This part steadies a forklift's lift cylinder partway up the mast. The barrel is 60 mm in diameter and stands upright. A fixed saddle holds its outer half: a block 20 mm high and 100 mm wide, with its flat face in the plane of the barrel's axis. Two 11 mm holes run through the saddle and the mast behind it, 78 mm in all, at ±40 mm from the axis. Bolt heads can only be reached from the far side of the mast.

Close the other half. The barrel must stay free to expand and must never be squeezed, as a piston seal runs inside. Take 530 N sideways, 2 % of the ram's greatest thrust. Moving cross members pass 52.5 mm in front of the barrel's axis. The strap must come off for cylinder changes. 600 a year.

The strap must bolt up hard yet leave the barrel alone. So its two ears meet the saddle metal to metal, and the half bore is 60.6 mm, 0.6 mm larger than the barrel. However tight the bolts are, the bore cannot close.

I cut the profile from 20 mm S235 plate, as high as the saddle. The ears are 24 mm deep and tapped M10 from the parting face. An M10 × 100 bolt through 78 mm of saddle and mast then finds 22 mm of thread, and nobody has to hold a nut behind the cylinder.

Over the barrel the outline is a half disc of 40 mm radius, leaving 9.7 mm of wall, ample for 530 N. The ears end at ±50 mm, inside the 52.5 mm where the cross members pass. The threads are drilled into the plate's edge after laser cutting, and the strap is painted on its own, since it must come off.

The part in CadQuery (millimetres):

```python
"""Cylinder strap."""

import cadquery as cq

PLATE = 20
CYL_D = 60
SADDLE_BOLTS = (-40, 40)
SADDLE_W = 100
SADDLE_BORE = CYL_D + 0.6

ear = 24
outer_r = (CYL_D + 20) / 2

strap = (
    cq.Workplane("XY")
    .moveTo(0, -outer_r)
    .threePointArc((-outer_r, 0), (0, outer_r))
    .close()
    .extrude(PLATE / 2, both=True)
)
ears = cq.Workplane("XY", origin=(-ear / 2, 0, 0)).box(ear, SADDLE_W, PLATE)
bore = cq.Workplane("XY").circle(SADDLE_BORE / 2).extrude(PLATE / 2, both=True)
bolts = (
    cq.Workplane("YZ")
    .pushPoints([(y, 0) for y in SADDLE_BOLTS])
    .circle(10 / 2)
    .extrude(-ear)
)

result = strap.union(ears).cut(bore).cut(bolts)
```
